An air slide's return stroke ends against an adjustable stop, which this part provides. It goes into an M4 thread 17.2 mm deep in an aluminium housing whose front face is the datum; a thin M4 nut, 7 mm across flats and 2 mm high, locks it there, and a 6.2 mm polyurethane buffer, 0.4 mm off the screw's axis, arrives 5 mm ahead of the face and must be able to stop up to 10 mm further out. The blow reaches about 320 N, many times a minute; the user sets it with one size of ordinary spanner or socket, and 5,000 are needed a year.

The hexagon head is 7 mm across flats like the nut, so one tool size turns both. It is also just wide enough to cover the offset buffer at any angle: 3.1 + 0.4 = 3.5 mm. Its face is smooth, because it strikes polyurethane on every stroke.

With the head 2.4 mm high and its face 5 mm out, the underside is 2.6 mm from the housing, which leaves 0.6 mm over the nut. The 18 mm shank then reaches 15.4 mm in. Backed out by 10 mm it still reaches 5.4 mm in, about 5 mm of it full thread. A 3.1 mm relief, 0.7 mm wide, lets the nut run right up to the head.

The screw is cold headed from stainless 304 and its thread rolled. In between, the relief is turned, because heading can't form a groove that is narrower than the 3.5 mm blank beyond it. Turning it from 7 mm hexagon bar would cut away about 70 per cent of the metal along the shank.

CAD program (build123d, mm):

```python
"""Stop screw. The head stands on z = 0 and the shank points down; with the head's face 5 mm out, the housing's front face is at z = -2.6."""

import math
from build123d import *

PITCH = {3: 0.5, 4: 0.7, 5: 0.8}  # ISO metric coarse threads
STOP_THREAD = 4
HEX_FLATS = 7
STOP_HEAD_H = 2.4
STOP_L = 18  # backed out by the whole setting, it still has 5 mm in the body
RELIEF_D, RELIEF_W = 3.1, 0.7  # lets the nut run up to the head
TOP = (Align.CENTER, Align.CENTER, Align.MAX)


def rims(part, d, z):
    """The circular edges of that diameter at that height."""
    return part.edges().filter_by(GeomType.CIRCLE).filter_by(lambda e: abs(2 * e.radius - d) < 1e-3 and abs(e.arc_center.Z - z) < 1e-3)


def hexagon_blank(height, both_sides):
    """A hexagon on z = 0 with its corners chamfered at 30 degrees."""
    r, corner_r = HEX_FLATS / 2, HEX_FLATS / math.sqrt(3) + 0.05
    fall = (corner_r - r) * math.tan(math.radians(30))
    with BuildPart(mode=Mode.PRIVATE) as blank:
        with BuildSketch():
            RegularPolygon(r, 6, major_radius=False)
        extrude(amount=height)
        with BuildSketch(Plane.XZ):
            foot = [(r, 0), (corner_r, fall)] if both_sides else [(corner_r, 0)]
            Polygon((0, 0), *foot, (corner_r, height - fall), (r, height), (0, height), align=None)
        revolve(axis=Axis.Z, mode=Mode.INTERSECT)
    return blank.part


head = hexagon_blank(STOP_HEAD_H, both_sides=False)
with BuildPart() as screw:
    add(head)
    Cylinder(STOP_THREAD / 2, STOP_L, align=TOP)
    chamfer(rims(screw, STOP_THREAD, -STOP_L), PITCH[STOP_THREAD] / 2)
    with BuildSketch(Plane.XZ):
        with Locations((RELIEF_D / 2, -RELIEF_W)):
            Rectangle(STOP_THREAD / 2, RELIEF_W, align=Align.MIN)
    revolve(axis=Axis.Z, mode=Mode.SUBTRACT)

result = screw.part
```
